Two ports of an outdoor supply have one pole joined to the metal housing: the mains earth and the battery's plus. This part is that pole. Sizes count from the wall's outer face and the pole's axis.

- Plug contacts take a blade 1.5 thick and 9 high. The other blades reach 14 out; this one must meet first, with room to 24.
- It is pushed from inside through a plastic floor, 0 to 3.5 out, with a slot of 1.45 × 8.95. It must stay there, and seat on a sleeve that ends 12 behind the wall.
- In the battery port, spring leaves also pinch it 13 to 27 behind the wall, from below, 1.1 under the axis.
- Housing boss: flat, 9 across, with an M4 thread, facing down. It is 35 behind the wall, 6.5 to the left and 7.2 above the axis.
- Live blades 7.5 or 8 to the left end 26 behind the wall; keep 3 clear.
- 62.5 A; 40,000 a year.

Contact, conductor and lug can be one strip of 1.5 mm copper, with no joint between them. Its section of 1.5 × 9 mm carries 62.5 / 13.5 = 4.6 A/mm².

The tip reaches 15.5 mm out, 1.5 mm ahead of the other blades, and has rounded corners to enter the contacts. Barbs 0.15 mm high bite into the plastic floor, and a 1.5 mm step on the lower edge seats on the sleeve. The step runs on to 26 mm.

Behind that, from 30 to 40 mm, the upper edge folds over to the left as a lug with a 4.5 mm hole. Its top face lies 7.2 mm above the axis, flat on the boss. Starting at 30 mm keeps it 4 mm behind the ends of the live blades. A progressive die pierces and folds it; tumbling and tin follow.

CAD program (CadQuery, mm):

```python
"""Earth blade. It meets the plug first, and its lug is bolted to the shell."""

import cadquery as cq

BLADE_T = 1.5
BLADE_H = 9
EARTH_TIP = 15.5
BLADE_BARB = 0.15
BLADE_SLEEVE, BLADE_END, BLADE_STEP = 12, 26, 1.5  # the first two inward from the wall's face, the step down from the lower edge
FLAG_Y, FLAG_X, FLAG_HOLE_X, FLAG_R = (30, 40), -10.5, -6.5, 1.2  # the earth blade's lug
FLAG_TOP = BLADE_H / 2 + FLAG_R + BLADE_T


def blade_outline(tip, tail):
    """Barbs bite into the socket's floor, and the step seats on its sleeve."""
    half = BLADE_H / 2
    barb = [(-0.8, half), (-0.8, half + BLADE_BARB), (-2.8, half)]
    return [*barb, (-tip, half), (-tip, -half), *((y, -z) for y, z in barb[::-1]), (BLADE_SLEEVE, -half), (BLADE_SLEEVE, -half - BLADE_STEP),
            (BLADE_END, -half - BLADE_STEP), *tail]


EARTH_OUTLINE = blade_outline(EARTH_TIP, [(BLADE_END, -BLADE_H / 2), (FLAG_Y[1], -BLADE_H / 2), (FLAG_Y[1], BLADE_H / 2)])

blade = (
    cq.Workplane("YZ")
    .workplane(offset=-BLADE_T / 2)
    .polyline(EARTH_OUTLINE)
    .close()
    .extrude(BLADE_T)
    .edges("|X").edges("<Y").fillet(1.5)
    .edges("|X").edges(">Y").edges("<Z").fillet(1.5)
    .edges("|X").edges("<Z").edges(">Y").fillet(1)
)

# the lug, bent over from the blade
lug = (
    cq.Workplane("XZ", origin=(0, FLAG_Y[1], 0))
    .moveTo(BLADE_T / 2, 0)
    .lineTo(BLADE_T / 2, BLADE_H / 2)
    .tangentArcPoint((-FLAG_R - BLADE_T, FLAG_R + BLADE_T))
    .lineTo(FLAG_X, FLAG_TOP)
    .lineTo(FLAG_X, FLAG_TOP - BLADE_T)
    .lineTo(-BLADE_T / 2 - FLAG_R, FLAG_TOP - BLADE_T)
    .tangentArcPoint((FLAG_R, -FLAG_R))
    .lineTo(-BLADE_T / 2, 0)
    .close()
    .extrude(FLAG_Y[1] - FLAG_Y[0])
)

result = (
    blade.union(lug)
    .copyWorkplane(cq.Workplane("XY", origin=(0, 0, FLAG_TOP)))
    .pushPoints([(FLAG_HOLE_X, sum(FLAG_Y) / 2)])
    .hole(2 * 2.25)
)
```
